The free pivots of a robot's legs turn on shoulder screws with a 6 mm shoulder, 10 mm long, and an M5 thread of 9.5 mm, which have to be anchored in a plastic boss 10 mm high on a 4 mm laminate plate, or, for two of a robot's eight, in a solid plastic arm. A ball bearing 5 mm wide runs on the shoulder and needs about 1 mm of room to the boss and at least 0.5 mm to the screw's head; at hip pitch the shoulder is 12 mm long and the bearing 6 mm wide. The boss must also be centred on its plate, the hole through both may be reamed to anything up to 14 mm, and the worst side load is about 860 N at a hip stop; sixteen anchors are needed a year.

A thread cut in plastic wouldn't hold a pivot screw tight or straight, so a steel bush is bonded into the hole. One bush through boss and plate also lines the two up. It is 13.5 mm long in a 14 mm stack and so never stands out at the back.

The shoulder's length settles the inside. Of its 10 mm, 5 are under the bearing and 1.5 are room, which leaves 3.5 mm in the bush. There the bore is 6 mm, to guide the shoulder, and it ends in a step. The screw is tightened against that step, so the bearing keeps its room without shims. The other 10 mm are tapped M5 and take the whole thread.

The outside is 9.97 mm for a 10 mm reamed hole, with room for adhesive and 2.5 mm of steel round the thread. Outside, bore and thread are turned in one chucking from stainless 303, which cuts cleanly, so the screw stands true to the hole. The hip's longer shoulder leaves 8.5 mm for its 6 mm bearing.

The part in OpenSCAD (millimetres):

```openscad
// Pivot bush. z = 0 is its nose. A shoulder screw is guided in its bore, and is tightened against the step.

$fn = 96;

LEAD_IN = 0.4;
PILOT_PLAY = 0.03;
BEARING_BORE = 6;
BEARING_W = 5;
SHOULDER_L = 10;
// a pivot's bearing floats on the shoulder: its room to the bush, and to the screw's head
PIVOT_GAP = 1;
PIVOT_PLAY = 0.5;
// the steel bush in which a shoulder screw seats
BUSH_D = 10;
BUSH_L = 13.5;
BUSH_BORE = 5;
BUSH_STEP = SHOULDER_L - PIVOT_PLAY - BEARING_W - PIVOT_GAP;

BUSH_R = (BUSH_D - PILOT_PLAY) / 2;
BUSH_PROFILE = [
    [BUSH_R - LEAD_IN, 0],
    [BUSH_R, -LEAD_IN],
    [BUSH_R, LEAD_IN - BUSH_L],
    [BUSH_R - LEAD_IN, -BUSH_L],
];
BORE_PROFILE = [
    [BUSH_BORE / 2, -BUSH_L],
    [BUSH_BORE / 2, -BUSH_STEP],
    [BEARING_BORE / 2, -BUSH_STEP],
    [BEARING_BORE / 2, -LEAD_IN],
    [BEARING_BORE / 2 + LEAD_IN, 0],
];

module bush() {
    rotate_extrude()
        polygon(concat(BUSH_PROFILE, BORE_PROFILE));
}

bush();
```
